Where the supply cable enters a pool cleaner's hull, two of these pieces together must keep any pull from reaching the plug inside. The tracks can tug with up to 160 N. The cable is 11 mm thick and soft; its 21 mm plug goes in first, through a 22.6 mm hole in the 3 mm wall. Take the cable's axis and the face of two hull bosses as datum. The bosses stand 20 mm either side of the axis with 2.8 mm pilot holes, the wall's outer face lies 5.3 mm behind them, and a side cover begins 9 mm in front. The hole should be closed round the cable, which also bends sharply as the robot turns. All of it is under chlorinated water. We need 10,000 pieces a year.

Because the plug is wider than the cable, the clamp has to close round the cable afterwards. It is split along the axis into two like halves, so one mould makes both. Glass-filled polypropylene is stiff and doesn't swell in water.

Three ribs stand 0.6 mm into the 11 mm bore and squeeze the cable to 9.8 mm. Whether they hold 160 N is to be tested. At the inner end a 22.2 mm disc fills the hull's hole with 0.2 mm of play all round. The mouth is belled to 16 mm, so that the cable bends over a curve.

Each half has a 4 mm clearance hole on one side and a 2.8 mm pilot on the other, 10.2 mm from the axis. Turned over, they face each other, and two 3.5 mm screws draw the halves together. Ears 4 mm thick carry the holes for the hull's bosses, split along the joint. The clamp ends 8 mm in front of the bosses, clear of the cover.

CAD program (CadQuery, mm):

```python
"""Cable clamp. One of two like halves; z = 0 is their joint, and y runs out along the cable from the hull's bosses. Its ribs squeeze the cable, its disc shuts the plug's hole, and its mouth is belled."""

import math
import cadquery as cq

WALL = 3
DRAFT = 1
PIN_DRAFT = 0.7
ST35 = (3.5, 6.6, 2.9, 2.8, 4)
PILOT, CLEAR = 3, 4
HULL_W = 342
HULL_Z = 20
CABLE_D = 11
CABLE_Z = 151
CLAMP_X, CLAMP_HOLE, CLAMP_EARS, CLAMP_EAR, CLAMP_SCREWS, CLAMP_SEAT, CLAMP_BITE = 174, 22.6, 20, 4, 10.2, 5, 0.6  # cable clamp


def slope(degrees):
    return math.tan(math.radians(degrees))


def peg(x, d, length):
    """A boss up from the joint at x: d across at its root, and narrower by its draft at the end."""
    return cq.Workplane(obj=cq.Solid.makeCone(d / 2, d / 2 - length * slope(PIN_DRAFT), length, cq.Vector(x, 0, 0)))


def rib(length, thickness, height, y):
    """A drafted block along z, its root on the joint."""
    less = 2 * height * slope(PIN_DRAFT)
    return (
        cq.Workplane("XY", origin=(0, y, 0))
        .rect(length, thickness)
        .workplane(offset=height)
        .rect(length - less, thickness - less)
        .loft(ruled=True)
    )


def hull_x(z):
    """The outer face of the hull's side at height z."""
    return HULL_W / 2 - (z - HULL_Z) * slope(DRAFT)


bore, disc, wall, bell = CABLE_D / 2, CLAMP_HOLE / 2 - 0.2, hull_x(CABLE_Z) - CLAMP_X, 2 * CLAMP_EAR
sleeve, rim = bore + 2.7, bore + 4
ribs = [(bore - bite, y + along) for y in (-4, -1, 2) for bite, along in ((0, -1), (CLAMP_BITE, -0.4), (CLAMP_BITE, 0.4), (0, 1))]

clamp = (
    cq.Workplane("XY")
    .polyline([(0, wall - WALL), (bore + 1.2, wall - WALL), (disc, wall - WALL + 0.3), (disc, wall - 0.1), (sleeve, wall), (sleeve, CLAMP_EAR), (rim, bell - 1), (rim, bell), (0, bell)])
    .close()
    .revolve(180, (0, 0, 0), (0, -1, 0))
    .union(rib(2 * CLAMP_EARS + 10, CLAMP_EAR, CLAMP_SEAT, CLAMP_EAR / 2))
    .union(peg(CLAMP_SCREWS, 8, CLAMP_SEAT))
    .union(peg(-CLAMP_SCREWS, 8, rim))
)

cable = (
    cq.Workplane("XY")
    .polyline([(0, wall - WALL), (bore, wall - WALL), *ribs, (bore, CLAMP_EAR), (bore + 0.4, CLAMP_EAR + 1.7), (bore + 1.2, bell - 1), (bore + 2.5, bell), (0, bell)])
    .close()
    .revolve(360, (0, 0, 0), (0, 1, 0))
)
clamp = clamp.cut(cable)

for x, d in ((CLAMP_SCREWS, ST35[CLEAR]), (-CLAMP_SCREWS, ST35[PILOT])):
    clamp = clamp.cut(cq.Workplane("XY", origin=(x, 0, 0)).circle(d / 2).extrude(rim))

ears = (
    cq.Workplane("XZ")
    .pushPoints([(CLAMP_EARS, 0), (-CLAMP_EARS, 0)])
    .circle(ST35[CLEAR] / 2)
    .extrude(bell, both=True)
)
result = clamp.cut(ears)
```
